- Job: raises the ring on which a film frame is clamped, and centres it over a lifting stage.
- Datum: stage axis and deck top.
- Below: a 15 thick deck with a 164 bore, which can take M5 threads.
- Above: a frame seat, 246 outside and 194 bore, resting at height 20. Its spigot is 201.84 across and 3 long; its four M5 screws stand on radius 113 at 45°, 135° and so on.
- Inside: the stage, 150 across, rises through the middle. Fingers and loose dies must not get in beside it. It rises 70. Its skirt follows it up, 148 across, with four screw heads that stand out to 151.3. With the stage down, the skirt's lower edge lies 44 under the deck top, and two belt slots, 10 wide, run 32 up from that edge.
- The operator trims tape with a knife round a 152 ring whose underside lies at height 23.5.
- Load: 1,460 N down through the frame seat. The deck bows under load, and the seat should stiffen it.
- Room: a slot in the deck starts 150 from the axis.
- 60 a year.

This is a round part whose fits must share one axis, so it is turned from 6061. Spigot, underside, rim and bore come from one chucking. The spigot is 163.84 across for the deck's 164, and the bore of 153 leaves 1.5 round the stage, 2.5 round its skirt and 0.85 at the heads of the skirt's screws. That keeps fingers out but not loose dies, which are thinner than 1.5 and can drop through on edge. So the bore has a groove 5 wide and 2.5 deep, from height 8 to 13, for a brush strip 5 high that is glued in and reaches in to the skirt. This closes the gap while the stage is down, where the tape is cut. From a lift of 20 the skirt's belt slots reach the brush, from 52 its lower edge leaves it, and at 70 that edge stands 4 over the lip. Then only the tape, whole from frame to stage, keeps fingers and dies out. So the stage must not be raised without a taped frame, and dies can still fall in if the tape tears.

The rim is 296 across, just inside the slot. A trough from 170 to 202 surrounds the middle; its outer wall centres the frame seat's spigot.

Inside the trough a lip rises to 22, which is 1.5 under the ring. A groove in it, from 158 to 163 and 4 deep, takes the tip of the trimming knife, so the blade has a track just outside the 152 ring.

Twelve M5 screws hold it down. Eight of them lie on radius 113, under the frame seat, so that ring and deck bend as one. Their heads are sunk 5.3 to let the seat lie flat.

CAD program (CadQuery, mm):

```python
"""Seat base."""

import math
import cadquery as cq


def polar(r, angle):
    return r * math.cos(math.radians(angle)), r * math.sin(math.radians(angle))


def circle_of(r, count, start=0):
    return [polar(r, start + k * 360 / count) for k in range(count)]


PITCH = {3: 0.5, 4: 0.7, 5: 0.8, 6: 1, 8: 1.25, 10: 1.5, 12: 1.75}
CORE = {3: 2.5, 4: 3.3, 5: 4.2, 6: 5, 8: 6.8, 10: 8.5, 12: 10.2}
CLEAR = {3: 3.4, 4: 4.5, 5: 5.5, 6: 6.6, 8: 9}
COUNTERBORE = {3: 6.5, 4: 8, 5: 10, 6: 11, 8: 14.5}
DECK_BORE = 164
SEAT_BASE_D, SEAT_BASE_H, SEAT_BASE_BORE, SPIGOT_H, SPIGOT_PLAY = 296, 20, 153, 3, 0.16
SEAT_LIP_D, SEAT_LIP_H, SEAT_GROOVE, TROUGH_D, TROUGH_DEEP = 170, 2, (158, 163), 202, 8
SEAT_EDGE = 1
SEAT_GROOVE_DEEP = 4
BRUSH_GROOVE, BRUSH_GROOVE_DEEP = (8, 13), 2.5  # for a glued brush strip, which keeps loose dies out of the gap round the stage
SEAT_SCREW_R = 113
SEAT_SCREWS = circle_of(SEAT_SCREW_R, 4, 45)
SEAT_BASE_SCREWS = circle_of(139, 4) + circle_of(SEAT_SCREW_R, 8, 22.5)  # the eight under the frame seat make ring and deck bend as one


def sink(size):
    """Depth of the counterbore for a socket cap screw."""
    return size + 0.3


rim, bore, spigot, lip = SEAT_BASE_D / 2, SEAT_BASE_BORE / 2, (DECK_BORE - SPIGOT_PLAY) / 2, SEAT_BASE_H + SEAT_LIP_H
floor, inner, outer = SEAT_BASE_H - TROUGH_DEEP, SEAT_GROOVE[0] / 2, SEAT_GROOVE[1] / 2

# half section, as (radius, height) points
section = [
    (bore, -SPIGOT_H),
    (spigot - SEAT_EDGE, -SPIGOT_H),
    (spigot, -SPIGOT_H + SEAT_EDGE),
    (spigot, 0),
    (rim, 0),
    (rim, SEAT_BASE_H - SEAT_EDGE),
    (rim - SEAT_EDGE, SEAT_BASE_H),
    (TROUGH_D / 2, SEAT_BASE_H),
    (TROUGH_D / 2, floor),
    (SEAT_LIP_D / 2, floor),
    (SEAT_LIP_D / 2, lip),
    # knife groove
    (outer, lip),
    (outer, lip - SEAT_GROOVE_DEEP),
    (inner, lip - SEAT_GROOVE_DEEP),
    (inner, lip),
    (bore, lip),
    # brush groove
    (bore, BRUSH_GROOVE[1]),
    (bore + BRUSH_GROOVE_DEEP, BRUSH_GROOVE[1]),
    (bore + BRUSH_GROOVE_DEEP, BRUSH_GROOVE[0]),
    (bore, BRUSH_GROOVE[0]),
]

seat = (
    cq.Workplane("XZ")
    .polyline(section)
    .close()
    .revolve(360, (0, 0, 0), (0, 1, 0))
)

result = (
    seat.copyWorkplane(cq.Workplane("XY", origin=(0, 0, SEAT_BASE_H)))
    .pushPoints(SEAT_BASE_SCREWS)
    .cboreHole(CLEAR[5], COUNTERBORE[5], sink(5), SEAT_BASE_H)
    # blind tapped holes, with the core drilled three pitches deeper
    .pushPoints(SEAT_SCREWS)
    .cboreHole(CORE[5], 5, 13, 13 + 3 * PITCH[5])
)
```
